- Stub axle at the free end of a lift-out tube rack made of acrylic.
- Datum: the rack's end face, on the axis of rotation. An M4 thread, 9.6 mm deep, lies on the axis.
- Bearing: an open acetal saddle, 10 mm wide, its round floor 4.8 mm below the axis. It covers from 2.6 mm outward and ends in a thrust face at 8.4 mm.
- End play of 0.4 mm to that face is wanted, and nothing else may touch it.
- The user lowers the axle into the saddle by hand, often slightly askew.
- Load 1.3 N at up to 20 rpm, dry.
- Washed in detergent, wiped with ethanol.
- Quantity: 2,000 a year.

A dry, washed running face calls for stainless steel, and 303 cuts freely on a lathe. The part is a plain turned stub.

The saddle's floor lies 4.8 mm below the axis, so the diameter is 9.6 mm; that leaves 0.4 mm of side play in the 10 mm seat. The length of 8 mm gives the 0.4 mm of end play.

A central M4 screw holds it. The 4.3 mm hole opens into a counterbore 7.5 mm wide and 5 mm deep. A 0.5 mm lock washer and the 4 mm high cap head fill 4.5 mm of that, so the head stays 0.5 mm below the end and cannot rub on the thrust face. The 3 mm web under the head takes the clamping force. An M4 x 12 screw then enters the acrylic by 8.5 mm.

Both outer edges are bevelled 0.6 mm, so a tilted journal slides into the saddle without scraping it.

CAD program (CadQuery, mm):

```python
"""Journal."""

import cadquery as cq

STUB_L, STUB_WEB = 8, 3  # length, and the web that the screw clamps
SCREW_HOLE = 4.3
HEAD_HOLE = 7.5
IDLER_SEAT = 10
PLAY = 0.4
JOURNAL_BEVEL = 0.6

journal = (
    cq.Workplane("XY")
    .circle((IDLER_SEAT - PLAY) / 2)
    .extrude(STUB_L)
    .edges("%CIRCLE")
    .chamfer(JOURNAL_BEVEL)
    .faces(">Z")
    .workplane(origin=(0, 0, STUB_L))
    .cboreHole(SCREW_HOLE, HEAD_HOLE, STUB_L - STUB_WEB)
)

result = journal
```
